- Protects signal wires where they pass through a slot in a drone's aluminium deck.
- Slot: 38 x 50 mm with 12 mm corner radii, laser-cut in 4 mm plate. Datum: the deck's top face.
- The wires, some twisted and some in thin jackets, go up from a damp, drained space into a room with circuit boards that must stay dry.
- Once the wires are in, the opening is filled with silicone, so the liner must also hold that filling.
- It is glued to the deck before the wires go in, and mustn't drop through.
- As much of the slot as possible should stay free, for connectors.
- Constant vibration.
- 4,000 a year.

Vibration would saw thin insulation on a cut edge, so the edge needs something soft that covers all 4 mm of it. I mould a collar in EPDM, which stands damp and bends into the slot by hand.

The wall is only 1.5 mm thick, which leaves an opening of 35 x 47 mm for connectors. It reaches 5 mm down, 1 mm past the deck's underside, so that wires pulled sideways from below still meet rubber first.

A flange 1.5 mm thick lies on the deck and stands out 2 mm all round. It stops the liner from falling through, gives the glue a flat face and covers the upper edge.

The outside narrows by half a degree downward, so the liner starts easily in the slot. The bore widens by one degree the same way. With the flange it makes a plain dam for the silicone, which, over a primer on the EPDM, bonds wires and collar into one plug.

The model, in CadQuery:

```python
"""Slot liner."""

import cadquery as cq

DECK_T = 4
SLOT_SIZE = (38, 50, 12)


def rounded_slot(offset=0):
    """The slot outline, grown by an offset."""
    width, height, radius = SLOT_SIZE
    return (
        cq.Sketch()
        .rect(width + 2 * offset, height + 2 * offset)
        .vertices()
        .fillet(radius + offset)
    )


opening = rounded_slot()

flange, bore = rounded_slot(2), rounded_slot(-1.5)
liner = (
    cq.Workplane("XY")
    .placeSketch(opening)
    .extrude(-DECK_T - 1, taper=0.5)
    .union(cq.Workplane("XY").placeSketch(flange).extrude(1.5))
    .cut(cq.Workplane("XY").placeSketch(bore).extrude(1.5))
    .cut(cq.Workplane("XY").placeSketch(bore).extrude(-DECK_T - 1, taper=-1))
)

result = liner
```
